For the front caster of a robotic mower we need the wheel's core. It turns on two ball bearings, 22 mm outside and 7 mm wide, whose outer faces are 24 mm apart about the wheel's middle, with a 10 mm spacer between their inner rings. A rubber tyre, 34 mm wide, 52 mm in bore and 64 mm across, is stretched over it. If the mower tips onto one caster, the core carries 118 N; otherwise it rolls in wet grass and grit all season. The yearly quantity is 20,000.

The bearings need seats that don't creep under a steady load, so I choose glass-filled nylon, injection moulded in a mould that parts at the hub's middle.

Each seat is 22.1 mm across, with twelve small ribs that stand in to 21.8 mm. The ribs crush as the bearing goes in and take up the moulding's scatter, so no reaming is needed. Shoulders 5 mm each side of the middle match the 10 mm spacer, and the bearings aren't pressed against each other sideways.

The rim is 54 mm across at the middle, which stretches the tyre's bore by 2 mm and holds it by its own tension. It falls by 0.4 mm in radius toward both edges, as draft for the mould. This crown doesn't centre the tyre as it would a running belt: the tension pushes an off-centre tyre toward the nearer edge. But the slope is only 0.4 mm in 17 mm, or 1.3°, and the rubber's friction holds the tyre where it is fitted.

A web 2.6 mm thick joins seat and rim in the middle. Six ribs on each side, 1.6 mm thick, carry the load from the rim's outer parts to the bearings, without thick sections there that would sink and pull the seats out of round. Only the ring between the seats is thicker, 4.3 mm, as it forms the shoulders. It is equally thick all round, so it shrinks evenly, but it can sink at the shoulders: their distance is to be measured on the first mouldings.

CAD program (CadQuery, mm):

```python
"""Caster hub."""

import math
import cadquery as cq

CORE_DRAFT = 0.6  # pins, bosses and ribs
BEARING_W = 7
BEARING_SEAT_D, CRUSH_D, CRUSH_RIBS = 22.1, 21.8, 12  # the seat's crush ribs take up the mould's scatter
CASTER_W = 34
CASTER_RIM_R = 27
CASTER_SPAN = 24


def tan(degrees):
    return math.tan(math.radians(degrees))


def bearing_seat(floor, mouth):
    """A drafted seat for a 608 with its crush ribs, which end in a lead-in."""
    high, centre = mouth - floor, CRUSH_D / 2 + 0.7
    crush_rib = (
        cq.Workplane("XZ")
        .polyline([(0, floor), (0.7, floor), (0.7, mouth - 1), (0.7 - 0.6 * tan(40), mouth - 0.4), (0, mouth - 0.4)])
        .close()
        .revolve(360, (0, 0, 0), (0, 1, 0))
        .val()
    )
    ribs = cq.Workplane("XY").polarArray(centre, 0, 360, CRUSH_RIBS).eachpoint(lambda loc: crush_rib.moved(loc))
    return (
        cq.Workplane("XZ")
        .polyline([(0, floor), (BEARING_SEAT_D / 2, floor), (BEARING_SEAT_D / 2 + high * tan(CORE_DRAFT), mouth), (0, mouth)])
        .close()
        .revolve(360, (0, 0, 0), (0, 1, 0))
        .cut(ribs)
    )


half, span, seat = CASTER_W / 2, CASTER_SPAN / 2, BEARING_SEAT_D / 2
web = 1.3
side = [(9.4, 0), (9.6, span + 0.5), (seat + 2.4, span + 0.5), (seat + 2.7, web),
        (CASTER_RIM_R - 2.8, web), (CASTER_RIM_R - 2.5, half), (CASTER_RIM_R - 0.4, half), (CASTER_RIM_R, 0)]
hub = (
    cq.Workplane("XZ")
    .polyline(side + [(r, -z) for r, z in side[-2:0:-1]])
    .close()
    .revolve(360, (0, 0, 0), (0, 1, 0))
    .edges("%CIRCLE")
    .filter(lambda e: abs(abs(e.Center().z) - web) < 0.01)
    .fillet(1)
)

# drafted ribs from the boss to the rim, rooted in the web
reach = CASTER_RIM_R - 1.5
ribs = (
    cq.Workplane("XY", origin=(0, 0, 1))
    .polarArray(0.75 * reach, 0, 360, 6)
    .rect(reach / 2, 1.6)
    .extrude(span - 3, taper=CORE_DRAFT)
)
pocket = bearing_seat(span - BEARING_W, span + 0.5)

result = (
    hub.union(ribs)
    .union(ribs.mirror("XY"))
    .cut(pocket)
    .cut(pocket.mirror("XY"))
)
```
